When a robot's wheel hits a carpet edge hard, its swing arm must meet a soft stop beneath the upper chassis plate. The plate is 4 mm thick with an 8 mm hole; taking its underside as datum, the arm's spring seat lies 66 mm below at rest and rises about 23 mm at full travel, tilted by 10 degrees and 5 mm nearer the arm's pivot; some 3 mm higher, the arm's damper bottoms. A coil spring, 21 mm outside and 16 mm inside, surrounds the stop, pushes up with 61 N at rest and about 220 N at full travel, and must not rub on the bare plate; 4,000 stops are needed a year.

The stop sits inside the spring, so the spring can hold it. A flange 23 mm across and 2 mm thick lies between spring and plate: the spring's 61 N clamps it, and steel no longer rubs on steel. A short stud, 8.4 mm across, presses into the 8 mm hole and keeps the piece up until the spring is in.

The body hangs 42.5 mm below the plate, which puts its tip just where the tilted seat arrives at full travel. It is a cone, 15 mm across at the flange and 8 mm at the tip. The root clears the spring's 16 mm bore, and the slim tip gives way first, so the stop stiffens as it is squeezed. At full travel, though, the spring's lower end has moved 5 mm toward the pivot, and a tip hung straight above the seat's place at rest, with 4 mm of room all round, would catch the lowest coil by over 1 mm. So the stop hangs 4 mm nearer the pivot, and the plate's designer is asked to move the 8 mm hole there before either piece is made. The spring's upper end goes with it: at rest the spring leans by those 4 mm, and still clears the tip by over 1 mm.

Natural rubber suits the repeated knocks, but in this slim shape it is too weak to stop the arm: at 60 Shore A (about 3.6 N/mm²) the cone would give 8.4 N/mm, or 21 N over the 2.5 mm by which its tip's middle is squeezed before the damper bottoms, hardly more than the 18 N that the spring adds. The stop is therefore made of polyurethane of 95 Shore A (about 40 N/mm²), which gives 93 N/mm, or some 230 N over the same 2.5 mm. The piece is cast, with the mould parted on the flange, its widest place. The model below shows the stop alone, with no place on the plate.

The part in build123d (millimetres):

```python
"""Bump buffer, cast in polyurethane of 95 Shore A. Hangs inside the spring, which stands on its flange and holds it against the upper plate."""

from build123d import *

plate_t = 4
bump_l, bump_cone, bump_flange, bump_hole = 42.5, (8, 15), (23, 2), 8  # the tip meets the tilted seat at full travel


def profile(points, radii=None, grow=0):
    """A polygon with rounded corners; radii: one for all, or {corner: radius}."""
    with BuildSketch() as sketch:
        Polygon(*points, align=None)
        for k, r in (radii if isinstance(radii, dict) else dict.fromkeys(range(len(points)), radii) if radii else {}).items():
            fillet(sketch.vertices().sort_by_distance((*points[k], 0))[0], r)
        if grow:
            offset(amount=grow, kind=Kind.INTERSECTION)
    return sketch.sketch


def turned(points, radii=None):
    """A half section (radius, z) turned about z."""
    with BuildPart() as part:
        revolve(Plane.XZ * profile(points, radii), Axis.Z)
    return part.part


(tip, root), (flange, flange_t), stud = bump_cone, bump_flange, bump_hole + 0.4
with BuildPart() as part:
    add(turned([(0, -bump_l), (tip / 2, -bump_l), (root / 2, -flange_t), (flange / 2, -flange_t), (flange / 2, 0),
                (stud / 2, 0), (stud / 2, plate_t - 1), (stud / 2 - 0.7, plate_t), (0, plate_t)]))

result = part.part
```
